A drone's video antenna screws onto a jack behind its tail, and needs a bracket there. The origin is on the lower deck's face, midway between the two rear posts; sizes are in mm.

- The posts are 6 in diameter, 28 high, at 17 to each side. The decks are screwed to them and must not clamp the bracket.
- The jack's axis is to leave the wall's outer face 23 behind the posts and 8.5 up. It points backward, 40 degrees above level.
- The jack has a 6.35 thread. Its 8 mm hexagon, 2 thick, sits behind the wall, where no spanner reaches, so it must not turn.
- A thin cable leaves the jack forward.
- Battery leads cross between the posts, more than 20 above the deck.
- The antenna weighs 14 g and reaches 184 from the face. At full thrust it feels 86 m/s², gravity included.
- 3,000 a year.

At worst the antenna pulls with 0.014 x 86 = 1.2 N, which is at most 0.22 N m at the wall. Knocks will be harsher, so the bracket is moulded in impact-modified PA6, which gives and returns.

Two sleeves, 27.6 mm high, slide over the posts and grip them by crush ribs. Using both posts stops the bracket from turning. A 3.5 mm strut runs back from each sleeve to a sloping wall, 2.5 mm thick, square to the antenna. The struts end at 17 mm, below the battery leads.

Behind the wall the struts form a slot, 8.3 mm wide at its top and 8.5 mm at its foot for draft, which holds the jack's hexagon while its nut is tightened from outside.

The space between the struts is open above and below, so the two mould halves form it and the cable has a way out. The jack's 6.6 mm hole has short straight flanks, where the halves slide past each other. That saves a side core.

The part in build123d (millimetres):

```python
"""Antenna holder. Two sleeves, a strut from each, and the sloping wall that carries the jack; it is open underneath."""

import math
from build123d import *

LEAD_IN = 0.3
DECK_GAP = 28
STANDOFF_D = 6
REAR_POST = (-120.5, 17)
EAR_R = 4.5
DRAFT, BORE_DRAFT = 1, 0.5  # degrees: of the outer walls and the hollow, and of the sleeves' bores
SLEEVE_BORE, SLEEVE_H = STANDOFF_D + 0.05, DECK_GAP - 0.4  # the deck screws clamp the standoffs, never the plastic
RIBS, RIB_R, RIB_BORE, RIB_RAMP = 3, 0.4, STANDOFF_D - 0.1, 1.5  # crush ribs grip the standoff over its whole length
ANTENNA_X, ANTENNA_Z, ANTENNA_RISE = -143.5, 8.5, 40  # the holder's face; height from the deck
HOLDER_Z, HOLDER_TOP, HOLDER_NOSE_X, HOLDER_NOSE_W, STRUT_Y, STRUT_T, BULKHEAD_T = 2, 17, -148, 13, 20, 3.5, 2.5
JACK_SLOT_X, JACK_SLOT_FLARE = -140.5, 2  # a slot behind the face keeps the jack from turning
JACK_FLANK = 3.2  # the hole has straight flanks, where the halves of the mould pass each other
SMA_HOLE = 6.6
SMA_AF = 8
UP = (Align.CENTER, Align.CENTER, Align.MIN)


def rounded_outline(corners):
    """A face through corners (x, y, radius)."""
    with BuildSketch(mode=Mode.PRIVATE) as outline:
        with BuildLine():
            Polyline(*[corner[:2] for corner in corners], close=True)
        make_face()
        for x, y, radius in corners:
            if radius:
                fillet(outline.vertices().sort_by_distance((x, y, 0))[0], radius)
    return outline.sketch


def both_sides(left):
    return left + [(x, -y, radius) for x, y, radius in reversed(left)]


def turned(points):
    """The half section of a round piece, through points (radius, height)."""
    with BuildSketch(Plane.XZ, mode=Mode.PRIVATE) as section:
        with BuildLine():
            Polyline(*points, close=True)
        make_face()
    return section.sketch


def lean(height, draft=DRAFT):
    """How far a drafted wall falls back over a height."""
    return height * math.tan(math.radians(draft))


def sleeve_room():
    """The bore of a sleeve: two core pins that meet at its waist, and crush ribs with a ramp at each end."""
    waist = SLEEVE_BORE / 2
    mouth = waist + lean(SLEEVE_H / 2, BORE_DRAFT)
    ramp = [(0, 0), (mouth + LEAD_IN, 0), (mouth - 0.1, LEAD_IN), (RIB_BORE / 2 - 0.1, RIB_RAMP)]
    with BuildPart(mode=Mode.PRIVATE) as room:
        revolve(turned([(0, 0), (mouth, 0), (waist, SLEEVE_H / 2), (mouth, SLEEVE_H), (0, SLEEVE_H)]), Axis.Z)
        with PolarLocations(RIB_BORE / 2 + RIB_R, RIBS):
            Cylinder(RIB_R, SLEEVE_H, align=UP, mode=Mode.SUBTRACT)
        revolve(turned(ramp + [(r, SLEEVE_H - z) for r, z in reversed(ramp)]), Axis.Z)
    return room.part


def drafted(plan, parting):
    """A plan that runs the height of a sleeve, drafted both ways from the parting."""
    with BuildPart(mode=Mode.PRIVATE) as prism:
        with BuildSketch(Plane.XY.offset(parting)) as widest:
            add(plan)
        extrude(widest.sketch, SLEEVE_H - parting, taper=DRAFT)
        extrude(widest.sketch, -parting, taper=DRAFT)
    return prism.part


def antenna_plane(x):
    """The holder's face, with Z along the antenna."""
    rise = math.radians(ANTENNA_RISE)
    return Plane(origin=(x, 0, ANTENNA_Z), x_dir=(0, 1, 0), z_dir=(-math.cos(rise), 0, math.sin(rise)))


def jack_hole():
    """Through the holder's wall, from its face."""
    with BuildPart(mode=Mode.PRIVATE) as hole:
        with BuildSketch():
            Circle(SMA_HOLE / 2)
            Rectangle(SMA_HOLE, JACK_FLANK)
        extrude(amount=-BULKHEAD_T)
    return hole.part


y, nose, slot, height = REAR_POST[1], HOLDER_NOSE_X - REAR_POST[0], JACK_SLOT_X - REAR_POST[0], HOLDER_TOP - HOLDER_Z
face, root = antenna_plane(ANTENNA_X - REAR_POST[0]), -EAR_R / 2
spread = (STRUT_Y - HOLDER_NOSE_W / 2) / (root - nose)

def inside(x):
    return x, HOLDER_NOSE_W / 2 + spread * (x - nose) - STRUT_T * math.hypot(1, spread), 0

outside = [(nose, HOLDER_NOSE_W / 2, 0), (root, STRUT_Y, 0)]
hollow = [(nose, SMA_AF / 2, 0), (slot, SMA_AF / 2, 0), inside(slot + JACK_SLOT_FLARE), inside(0)]
with BuildPart(mode=Mode.PRIVATE) as room:
    with BuildSketch(Plane.XY.offset(HOLDER_TOP)):
        add(rounded_outline(both_sides(hollow)))
    extrude(amount=-height, taper=-DRAFT)
    split(bisect_by=face.offset(-BULKHEAD_T), keep=Keep.BOTTOM)
with BuildSketch(mode=Mode.PRIVATE) as ear:
    Circle(EAR_R)
sleeve, bore = drafted(ear.sketch, HOLDER_TOP), sleeve_room()
with BuildPart() as holder:
    with BuildSketch(Plane.XY.offset(HOLDER_TOP)):
        add(rounded_outline(both_sides(outside)))
    extrude(amount=-height, taper=DRAFT)
    split(bisect_by=face, keep=Keep.BOTTOM)
    add(room.part, mode=Mode.SUBTRACT)
    with Locations((0, y), (0, -y)):
        add(sleeve)
        add(bore, mode=Mode.SUBTRACT)
    with Locations(face):
        add(jack_hole(), mode=Mode.SUBTRACT)

result = holder.part
```
